To tension a conveyor's belt, the head drum's two bearings shift along the boom. I'm after the guide that each bearing stands on; 600 a year.

Measure y inward from the boom's head end and z from the top of the beam, which is 40 mm wide. A post occupies the beam up to y 48. The bearing's foot rests at z 16, with its shaft axis at z 58.9. Its two M12 studs stand at y 153.5 and 274.5, and move 70 mm toward the head and 80 mm back. They screw into loose nuts under the foot, 32 wide, 28 long and 12 high, which must not turn.

A tensioning screw with its axis at z 31 pushes the bearing outward with 1.75 kN. Its M20 nut, 30 mm across flats, sits on the guide from y 397 to 415.

The bearing needs a flat track with captive nuts beneath it. A channel laid with its open side down gives both: 40 × 16 × 3 mm, S235, sawn to 442 mm, slotted and welded to the beam.

Inside it is 34 mm wide and 13 mm high. The nuts slide in from the inner end, and as they measure 42.5 mm over the diagonal they can't turn.

One slot, 14 mm wide, runs from y 72 to 368. The studs' outsides sweep from 77.5 to 360.5, so the travel ends before the slot does.

The belt pulls 27.9 mm above the screw and tries to tip the bearing. That lifts one stud with 1.75 kN × 27.9 / 121 = 0.4 kN, which the 3 mm lips beside the slot hold down.

The channel starts at y 58, 10 mm clear of the post, and ends at y 500, so the screw's nut stands on solid metal beyond the slot.

The model, in build123d:

```python
"""Head slide."""

from build123d import *

CHORD_W = 40
SLIDE_H, SLIDE_T, SLIDE_FROM = 16, 3, 58
HEAD_SLIDE_TO = 500
SLOT_W = 14
SLOT_FROM = 72
HEAD_SLOT_TO = 368
end = HEAD_SLIDE_TO
slot_end = HEAD_SLOT_TO

with BuildPart() as channel:
    with BuildSketch(Plane.XZ.offset(-SLIDE_FROM)):
        Rectangle(CHORD_W, SLIDE_H, align=(Align.CENTER, Align.MIN))
        Rectangle(CHORD_W - 2 * SLIDE_T, SLIDE_H - SLIDE_T, align=(Align.CENTER, Align.MIN), mode=Mode.SUBTRACT)
    extrude(amount=SLIDE_FROM - end)
    with BuildSketch(Plane.XY.offset(SLIDE_H)):
        with Locations((0, (SLOT_FROM + slot_end) / 2)):
            SlotOverall(slot_end - SLOT_FROM, SLOT_W, rotation=90)
    extrude(amount=-SLIDE_T, mode=Mode.SUBTRACT)

result = channel.part
```
